A robot's turret turns more than a full circle. At each end of travel, something on the turret must push a loose dog round against a buffer. That something is this part. Datum: the waist axis and the underside of the turret's reducer; mm.

- Reducer: 142 across. Twelve M5 screws on a 132 circle pass up through it into the turret, and can hold this part too.
- Its hub, 112 across, comes down through the middle and stands still.
- Below: a fixed boss 7 down, and outside it the loose ring, 6 down.
- Dog: radii 74.5 to 98, from 12 below the datum to 13 above.
- The buffers begin at radius 84 and must be passed freely.
- A full-speed blow puts about 22 kN on the contact, in either direction.
- Light grease and dust; no access without lifting the turret.
- 400 a year.

There are only 6 mm under the reducer, so the body is a flat ring 5 mm thick, which leaves 1 mm to the loose ring. Twelve countersinks keep the screw heads flush. The ring's 117 mm bore clears the hub by 2.5 mm.

A contact 5 mm high would be poor for 22 kN. The tooth is therefore 12 mm high and stands up beside the reducer, where there is room. It reaches from radius 73.5 to 82, clear of the reducer and 2 mm inside the buffers. It meets the dog on 7.5 × 12 mm, so the pressure is 22,000 / 90 = 245 MPa.

The tooth spans 20°, about 25 mm at its root. Direct shear there is 22,000 / (25 × 5) = 176 MPa, with bending and twist on top. That needs 42CrMo4, hardened and tempered to about 38 HRC.

It is laser-cut from plate as thick as the tooth, and the ring is milled down, so tooth and ring are one piece without a weld.

CAD program (build123d, mm):

```python
"""Striker. A ring under all twelve screws of the turret's reducer; its tooth stands up beside the reducer.

Z = 0 is the ring's underside, 5 below the brief's datum; Z points up, and +X to the turret's front.
"""

import math
from collections import namedtuple
from build123d import *

PX = (1, 0, 0)
PY = (0, 1, 0)
PZ = (0, 0, 1)
NZ = (0, 0, -1)
CUT = Mode.SUBTRACT


def polar(radius, angle, centre=(0, 0)):
    return (centre[0] + radius * math.cos(math.radians(angle)), centre[1] + radius * math.sin(math.radians(angle)))


def bolt_circle(d, count, centre=(0, 0)):
    return [polar(d / 2, (k + 0.5) * 360 / count, centre) for k in range(count)]


def on_z(spots, z):
    return [(x, y, z) for x, y in spots]


CLEARANCE = {3: 3.4, 4: 4.5, 5: 5.5, 6: 6.6, 8: 9}
Reducer = namedtuple("Reducer", "size ratio d ring hub proud ring_circle ring_count ring_screw hub_circle hub_count hub_screw thread pin shaft front bore grams")
REDUCER = {
    "waist": Reducer("32 hollow", 100, 142, 27, 112, 12, 132, 12, 5, 100, 12, 5, 10, 4, ((40, 27),), True, 32, (1400, 1050, 900)),
    "shoulder": Reducer("40 flat cup", 100, 126, 50, 100, 2, 116, 12, 5, 76, 12, 6, 15, 4, (), True, 32, (1750, 1450, 340)),
    "elbow": Reducer("25 cup", 80, 98, 17, 76, 17, 89, 12, 4, 50, 8, 5, 10, 4, ((18, 7), (14, 16)), False, 0, (450, 780, 160)),
    "roll": Reducer("17 hollow", 50, 80, 17, 62, 10, 73, 8, 3, 54, 8, 3, 9, 3, ((28, 15), (25, 18)), True, 19, (290, 240, 180)),
    "pitch": Reducer("17 flat", 50, 80, 11, 62, 5, 73, 8, 3, 54, 8, 3, 6.5, 3, ((24, 0),), True, 0, (210, 155, 120)),
    "flange": Reducer("14", 50, 70, 15, 54, 8, 63, 8, 3, 47, 8, 3, 6.5, 3, ((12, 30), (6, 12)), False, 0, (190, 190, 95)),
}
STRIKER, STRIKER_THICK, STRIKER_SINK, TOOTH, TOOTH_HALF, TOOTH_HIGH = (58.5, 73), 5, 11.2, (73.5, 82), 10, 12


def frame(origin, z, x=None):
    return Location(Plane(origin=origin, z_dir=z, x_dir=x or (PY if abs(z[0]) > 0.9 else PX)))


def turned(profile, at=Location()):
    """A profile of (radius, height) revolved about the Z of a frame."""
    with BuildPart() as part:
        with BuildSketch(Plane.XZ):
            with BuildLine():
                Polyline(*profile, close=True)
            make_face()
        revolve(axis=Axis.Z)
    return part.solid().moved(at)


def filled(profile):
    return [(0, profile[0][1]), *profile, (0, profile[-1][1])]


def sink(points, way, profile):
    """Cuts a revolved profile in at each point; way points out of the metal."""
    tool = turned(filled(profile))
    add([tool.moved(frame(point, way)) for point in points], mode=CUT)


def drill(points, way, d, depth, above=1):
    sink(points, way, [(d / 2, above), (d / 2, -depth)])


def sector(inner, outer, half, corner=0):
    """A part of a ring, even about +X; its outer corners may be round."""
    with BuildSketch() as sketch:
        with BuildLine():
            CenterArc((0, 0), outer, -half, 2 * half)
            CenterArc((0, 0), inner, -half, 2 * half)
            for side in (half, -half):
                Line(polar(inner, side), polar(outer, side))
        make_face()
        if corner:
            fillet(sketch.vertices().sort_by_distance((0, 0, 0))[-2:], corner)
    return sketch.face()


def ring_spots(axis, centre=(0, 0)):
    return bolt_circle(REDUCER[axis].ring_circle, REDUCER[axis].ring_count, centre)


def striker_outline():
    with BuildSketch() as sketch:
        Circle(STRIKER[1])
        add(sector(STRIKER[1] - 1, TOOTH[1], TOOTH_HALF))
        Circle(STRIKER[0], mode=CUT)
    return sketch.face()


r, hole = STRIKER_SINK / 2, CLEARANCE[5] / 2
with BuildPart() as striker:
    extrude(striker_outline(), TOOTH_HIGH, dir=PZ)
    drill([(0, 0, STRIKER_THICK)], PZ, 2 * TOOTH[0], 0, above=TOOTH_HIGH)
    sink(on_z(ring_spots("waist"), 0), NZ, [(r, 0), (hole, hole - r), (hole, -STRIKER_THICK)])

result = striker.part
```
